- Joins a customer's 100 W servo to a ball screw slide and leaves room for the shaft coupling.
- Datum: the slide's end face x = 0, with the screw's axis as centre; the machine plate is 20 below the axis.
- Slide side: M4 threads at 20 either side, 13.5 above and below the axis, for M4 × 16 screws that should enter by 6. A round retainer, 31.97 across, stands out to x = 3.2 and locates the bracket; its screw heads reach x = 5.7 inside the same circle.
- The screw's 6 mm end stops at x = 21.
- Motor: 30 mm pilot, four M3 on a 45 mm circle at 45°, shaft 25 long. Peak torque about 1 N m.
- Coupling up to 30 across; its clamp screws must be reached with the motor on.
- Width limit 55; height limit 50 above the machine plate.
- 1,500 a year, indoors.

What matters is that motor and screw share an axis. Both pilots, 32 for the retainer and 30 for the motor, are therefore bored in one set-up in a block milled from 6061-T6.

The length is 52: the screw's end at 21, plus 25 of motor shaft, leaves 6 mm between the shafts inside the coupling. Between the flanges a window 34 wide is open above and below, for the coupling and its key. Two side webs, 7 thick and 15 high, carry the torque and blend into the flanges with 2 and 4 mm radii.

The rear flange is 10 thick, so an M4 × 16 enters the slide by 6. The front flange is 6.5 thick and takes the motor's M3 threads. It also covers the M4 heads, which then need a ball-ended driver, held at an angle past the flange's edge; notches as wide as the heads would break into the motor's M3 threads.

CAD program (FreeCAD, mm):

```python
"""Motor bracket. x = 0 is the slide's end face, z = 0 the machine plate; the screw's axis lies at z = 20."""

import math
import FreeCAD as App
import Part
from FreeCAD import Vector

CLEAR = {2: 2.4, 2.5: 2.9, 3: 3.4, 4: 4.5}
LEAD_IN = 0.5
AXIS_Z = 20
OUTER_SCREW = (20, 6.5)
SUPPORT_Z = 1
SUPPORT_TOP = 37.5
RETAINER_D = 32
BRACKET_L, BRACKET_W, REAR_T, FRONT_T, FRONT_H = 52, 48, 10, 6.5, 39
REAR_H = SUPPORT_TOP - SUPPORT_Z  # flush with the slide's end, above and below
WEB_H, WINDOW_W, WINDOW_R, REAR_FILLET, FRONT_FILLET, FLANGE_R = 15, 34, 4.5, 2, 4, 1.5
MOTOR_PILOT, MOTOR_PCD = 30, 45  # 38 mm servo flange, four M3
BRACKET_HOLES = (2 * OUTER_SCREW[0], 2 * (AXIS_Z - OUTER_SCREW[1]))

X, Z = Vector(1, 0, 0), Vector(0, 0, 1)


def rounded_box(length, width, height, corner, axis, radius):
    """A box from its low corner, its four edges along axis rounded."""
    box = Part.makeBox(length, width, height, corner)
    edges = [e for e in box.Edges if abs(e.tangentAt(e.FirstParameter).dot(axis)) > 0.9]
    return box.makeFillet(radius, edges)


def seat(d, depth, point, way, edge=LEAD_IN):
    """A bore from point along way with its lead-in."""
    lead_in = Part.makeCone(d / 2 + edge, d / 2, edge, point, way)
    return lead_in.fuse(Part.makeCylinder(d / 2, depth - edge, point + way * edge, way))


def square(across, high):
    """Four (y, z) about the screw's axis."""
    return [(sy * across / 2, AXIS_Z + sz * high / 2) for sy in (-1, 1) for sz in (-1, 1)]


def bolt_circle(d):
    return square(d * math.sin(math.pi / 4), d * math.sin(math.pi / 4))


def blend(x, z, radius, way, up):
    """An arc from the flange at x to the web's face at z."""
    y = -BRACKET_W / 2
    mid = radius * (1 - math.sin(math.pi / 4))
    return Part.Arc(
        Vector(x, y, z + up * radius),
        Vector(x + way * mid, y, z + up * mid),
        Vector(x + way * radius, y, z),
    )


front = BRACKET_L - FRONT_T
rear_flange = rounded_box(REAR_T, BRACKET_W, REAR_H, Vector(0, -BRACKET_W / 2, SUPPORT_Z), X, FLANGE_R)
front_flange = rounded_box(
    FRONT_T, BRACKET_W, FRONT_H, Vector(front, -BRACKET_W / 2, AXIS_Z - FRONT_H / 2), X, FLANGE_R
)

# Side webs, blended into both flanges
web_top, web_bottom = AXIS_Z + WEB_H / 2, AXIS_Z - WEB_H / 2
rear_top = blend(REAR_T, web_top, REAR_FILLET, 1, 1)
front_top = blend(front, web_top, FRONT_FILLET, -1, 1)
front_bottom = blend(front, web_bottom, FRONT_FILLET, -1, -1)
rear_bottom = blend(REAR_T, web_bottom, REAR_FILLET, 1, -1)
profile = [
    rear_top,
    Part.LineSegment(rear_top.EndPoint, front_top.EndPoint),
    front_top,
    Part.LineSegment(front_top.StartPoint, front_bottom.StartPoint),
    front_bottom,
    Part.LineSegment(front_bottom.EndPoint, rear_bottom.EndPoint),
    rear_bottom,
    Part.LineSegment(rear_bottom.StartPoint, rear_top.StartPoint),
]
web = Part.Face(Part.Wire([c.toShape() for c in profile])).extrude(Vector(0, BRACKET_W, 0))
bracket = rear_flange.multiFuse([front_flange, web]).removeSplitter()

window = rounded_box(front - REAR_T, WINDOW_W, 2 * AXIS_Z, Vector(REAR_T, -WINDOW_W / 2, 0), Z, WINDOW_R)
bracket = bracket.cut(window).removeSplitter()

bracket = bracket.cut(seat(RETAINER_D, REAR_T + WINDOW_R, Vector(0, 0, AXIS_Z), X))
bracket = bracket.cut(seat(MOTOR_PILOT, FRONT_T + WINDOW_R, Vector(BRACKET_L, 0, AXIS_Z), -X))
for y, z in square(*BRACKET_HOLES):
    bracket = bracket.cut(Part.makeCylinder(CLEAR[4] / 2, REAR_T, Vector(0, y, z), X))
for y, z in bolt_circle(MOTOR_PCD):
    bracket = bracket.cut(Part.makeCylinder(3 / 2, FRONT_T, Vector(front, y, z), X))

result = bracket.removeSplitter()
Part.show(result)
```
